An outdoor robot's control box needs a flat seat round its open top for a removable, sealed lid.

- The box is 514 x 204 mm outside with 2 mm walls of weldable aluminium; the seat joins their top edges permanently and tightly.
- Two circuit boards, 220 x 100 and 160 x 110 mm, go in side by side from above, 434 mm long together.
- The lid is a flat sheet on 3 mm soft foam, pressed to 2 mm. It is held by M4 hand screws with 16 mm heads and is opened for fuse changes.
- No screw hole may lead into the box.
- The lid matches the seat's outline and leaves the robot through an opening 540 mm wide.
- Load: the foam's pressure only.
- Dew, dust and splashes. 20 a year.

The seat has to be flat, weldable and wide enough for foam and threads, so it is a frame laser-cut from 2 mm 5052 sheet, the same gauge as the walls it is welded to.

Its outline is 532 x 236 mm, which lets the matching lid pass the 540 mm opening. The inside opening is 496 x 186 mm. That leaves a 7 mm lip inside the walls for the foam and still passes both boards.

Along the long sides the frame stands 16 mm outside the walls. Eight 5.4 mm holes there, 160 mm apart, take pressed-in M4 nuts. The nuts sit 4 mm clear of the wall, so a leaking thread drips outside the box. Each hole is 8 mm from the edge, so a hand screw's head ends flush with it.

The short sides have no screws and stand out only 9 mm. How evenly the foam is pressed there has to be checked with a water test.

The part in CadQuery (millimetres):

```python
"""Box rim. Its nuts lie outside the walls, so that no screw hole leads in."""

import cadquery as cq

CASE_T = 2
CASE_RIM, CASE_OPENING, CASE_SCREWS = (532, 236), (496, 186), [(x, y) for x in (-240, -80, 80, 240) for y in (-110, 110)]  # the matching lid passes the robot's 540 mm wide opening
CLINCH = {3: (4.2, 6.3, 1.5), 4: (5.4, 7.9, 2), 5: (6.4, 8.7, 2), 6: (8.7, 11, 4)}  # hole, body, height

thick = CASE_T
hole = CLINCH[4][0]
opening = CASE_OPENING

frame = (
    cq.Workplane("XY")
    .rect(*CASE_RIM)
    .rect(*opening)
    .extrude(thick)
    .edges("|Z")
    .fillet(8)
    .faces(">Z")
    .workplane(origin=(0, 0, thick))
    .pushPoints(CASE_SCREWS)
    .hole(hole)
)

result = frame
```
